Each pontoon of a floating pool robot has a long lid that must keep out splash, rain and a brief ducking. This part seals the joint.

- It lies on a shelf 1.7 mm wide, inside an upright lip. The lip's inner face has these corners before rounding (mm from the craft's centre line and midships): (153.2, −266.7), (211.4, −266.7), (234.1, 301.2), (184.2, 251.4), (153.2, 247.9), with radii 6.9, 10.9, 21.7, 13.1 and 4.9.
- The closed gap between shelf and lid is 2 mm.
- It is stuck to the lid's flat underside and goes down with the lid. Along the inner side the lid offers it 2.4 mm to stick to, and elsewhere its full width.
- The lid is thin plastic, held at four points and along one edge, so it cannot press hard.
- The other pontoon is a mirror image.
- Pool water, 0 to 54 °C.
- 20,000 a year.

A solid rubber ring would need more force than this lid can give between its fixings. Closed-cell EPDM sponge seals at a light squeeze and does not soak up water. I take it 3 mm thick, so the 2 mm gap compresses it by a third.

It is die-cut from self-adhesive sheet as one closed ring, with no joint to leak. The outline runs 0.25 mm inside the lip, so it drops in without rubbing. The band is 3.2 mm wide although the shelf offers only 1.7 mm. About 1.45 mm is squeezed, and the rest overhangs inward. A ring cut to the squeezed width alone would be hard to handle over half a metre and would have little to stick to the lid by. The section is plain and flat, so the same die serves the other pontoon: its sheet goes in with the adhesive face the other way up.

The model, in FreeCAD:

```python
"""Pontoon gasket."""

import math

import FreeCAD as App
import Part
from FreeCAD import Vector

SEAM = 102                                  # deck meets pontoons
SIDE_X, SIDE_FLARE = 223.5, 0.04            # half beam at the seam amidships, and its growth toward the bow
STERN_Y, BOW_Y = -268.5, 270
STERN_R, BOW_R = 12, 23
SPONGE_T, SPONGE_W = 3, 3.2                 # thickness and width, free
INNER_X = 152
INNER_DRAFT = 1
OUTER_DRAFT = 5
AFT_DRAFT = 3
LIP = 1.1
SHELF_Z = 98
LID_PLAY = 0.25


def tan(degrees):
    return math.tan(math.radians(degrees))


def side_x(y):
    return SIDE_X + SIDE_FLARE * y


def inner_x(z):
    return INNER_X + tan(INNER_DRAFT) * (SEAM - z)


def rounded(corners):
    """A closed wire through corners (x, y, radius)."""
    points, runs, edges = [Vector(x, y, 0) for x, y, _ in corners], [], []
    for k, (p, (_, _, radius)) in enumerate(zip(points, corners)):
        a = (points[k - 1] - p).normalize()
        b = (points[(k + 1) % len(points)] - p).normalize()
        half = a.getAngle(b) / 2
        reach = radius / math.tan(half)
        middle = (a + b).normalize() * (radius / math.sin(half) - radius)
        runs.append([p + a * reach, p + middle, p + b * reach])
    for run, following in zip(runs, runs[1:] + runs[:1]):
        edges.append(Part.Arc(*run).toShape())
        edges.append(Part.LineSegment(run[-1], following[0]).toShape())
    return Part.Wire(edges)


def outline(corners):
    return Part.Face(rounded(corners))


def inset(corners, by):
    """Counter-clockwise corners moved inward by one distance."""
    points, moved = [Vector(x, y, 0) for x, y, _ in corners], []
    for k, (p, (_, _, radius)) in enumerate(zip(points, corners)):
        a = (p - points[k - 1]).normalize()
        b = (points[(k + 1) % len(points)] - p).normalize()
        turn = a.cross(b).z
        q = p + (b - a) * (by / turn)
        moved.append((q.x, q.y, max(radius - math.copysign(by, turn), 0.3)))
    return moved


def tub_plan(z, t):
    """The starboard pontoon's outline at height z, t inside the skin: its nose flares inward to funnel the surface."""
    drop = SEAM - z
    lean = tan(OUTER_DRAFT) * drop
    aft = STERN_Y + 0.5 + tan(AFT_DRAFT) * drop
    fore = BOW_Y - 0.5 - 0.02 * drop - 0.0013 * drop ** 2
    radius = BOW_R - 0.5 * lean
    flare = fore - side_x(fore - radius) + lean + radius * math.sqrt(2)  # y - x along the flare
    tip, step = (flare + SIDE_X - lean) / (1 - SIDE_FLARE), fore - 17
    return inset([
        (inner_x(z), aft, 8),
        (side_x(aft) - lean, aft, STERN_R),
        (tip - flare, tip, radius),
        (step - flare, step, 12),
        (inner_x(z), step - 3.5, 6),
    ], t)


def gasket_plan(t):
    return tub_plan(SHELF_Z, LIP + LID_PLAY + t)


def make_pontoon_gasket():
    """The lid squeezes it by a third on the rebate's shelf. Drawn for starboard, adhesive face up; the port ring is its mirror image, also with the adhesive face up."""
    up = Vector(0, 0, SPONGE_T)
    outer = outline(gasket_plan(0)).extrude(up)
    inner = outline(gasket_plan(SPONGE_W)).extrude(up)
    return outer.cut(inner)


result = make_pontoon_gasket()
Part.show(result)
```
